Two mirror-image equipment bays flank the hub of a lifting frame. One piece should close either. Datum for the right bay: the hub's centre; x right, y up.

- The bay lies between a wall at x = 167 to 171 mm and an outer wall with its outside at x = 374. The corners slant from (245, ±278) to (375, ±176).
- Up to x = 245, other covers begin at y = ±198.
- M5 screws at (181, ±165) and (361, ±80).
- A gauge with a 63 mm body looks out at (310, 150). Its 85 mm flange lies behind the cover, with three M3 screws on a 37.5 mm radius, one at the top.
- Keeps off rain and knocks; lifted off for service.
- Mass counts.
- 240 a year.

Flat sheet without bends can simply be turned over, so one profile serves both bays, and the gauge stays at the top on each side. It is powder-coated, as either face may show.

I take 2 mm 5052-H32 aluminium. The cover weighs about 0.46 kg; steel of that thickness would weigh 1.3 kg.

The outline follows the frame to x = 375 and along the slanted corners. It steps in at y = ±197 and x = 246, which leaves a 1 mm seam to the neighbouring covers. Its inner edge, at x = 170, rests on the bay's wall.

The gauge's hole is 64 mm, half a millimetre clear all round, with three 3.4 mm holes for its flange. Four 5.5 mm holes take the M5 screws. All are cut by the laser with the outline, so they cost no extra setting.

The part in FreeCAD (millimetres):

```python
"""Side cover. The right one; turned over, it is the left one."""

import FreeCAD as App
import Part
from FreeCAD import Vector
from math import cos, radians, sin, tan

CLEAR = {3: 3.4, 4: 4.5, 5: 5.5, 6: 6.6, 8: 9, 10: 11, 12: 13}
BODY_X, BODY_UP, CORNER_X, CORNER_ANGLE = 375, 278, 245, 38
SIDE_UP = BODY_UP - (BODY_X - CORNER_X) * tan(radians(CORNER_ANGLE))
TANK_W = 80
RECESS_UP = BODY_UP - TANK_W
RECESS_X, RECESS_T = 167, 4
SHEET = 3
WALL_X = BODY_X - 1
TAB_L = 20
GUSSET_UP = 165  # the inner cover screws lie this far above and below the hub's centre
COVER_SCREWS = [(x, way * up) for x, up in ((RECESS_X + RECESS_T + TAB_L / 2, GUSSET_UP), (WALL_X - SHEET - TAB_L / 2, 80)) for way in (1, -1)]
COVER_T, COVER_X, SEAM = 2, 170, 1
GAUGE = (310, 150)
GAUGE_HOLE = 64
GAUGE_SCREW_R = 37.5


def polar(r, angle):
    return r * cos(radians(angle)), r * sin(radians(angle))


def holes(places, d, depth):
    """Holes that go down from each place."""
    return [Part.makeCylinder(d / 2, depth, Vector(*p), Vector(0, 0, -1)) for p in places]


GAUGE_SCREWS = [polar(GAUGE_SCREW_R, 90 + 120 * k) for k in range(3)]

# corners (x, y), or (x, y, radius) where it is rounded
half = [(COVER_X, RECESS_UP - SEAM), (CORNER_X + SEAM, RECESS_UP - SEAM, 1), (CORNER_X + SEAM, BODY_UP - SEAM), (BODY_X, SIDE_UP, 6)]
points = [Vector(c[0], -c[1], 0) for c in half] + [Vector(c[0], c[1], 0) for c in reversed(half)]
cover = Part.Face(Part.makePolygon(points + points[:1])).extrude(Vector(0, 0, COVER_T))
for x, up, *r in half:
    if r:
        edges = [e for e in cover.Edges if abs(e.CenterOfMass.x - x) < 1e-3 and abs(abs(e.CenterOfMass.y) - up) < 1e-3]
        cover = cover.makeFillet(r[0], edges)

cover = cover.cut(
    holes([(*GAUGE, COVER_T)], GAUGE_HOLE, COVER_T)
    + holes([(GAUGE[0] + x, GAUGE[1] + y, COVER_T) for x, y in GAUGE_SCREWS], CLEAR[3], COVER_T)
    + holes([(*p, COVER_T) for p in COVER_SCREWS], CLEAR[5], COVER_T)
)

result = cover
Part.show(result)
```
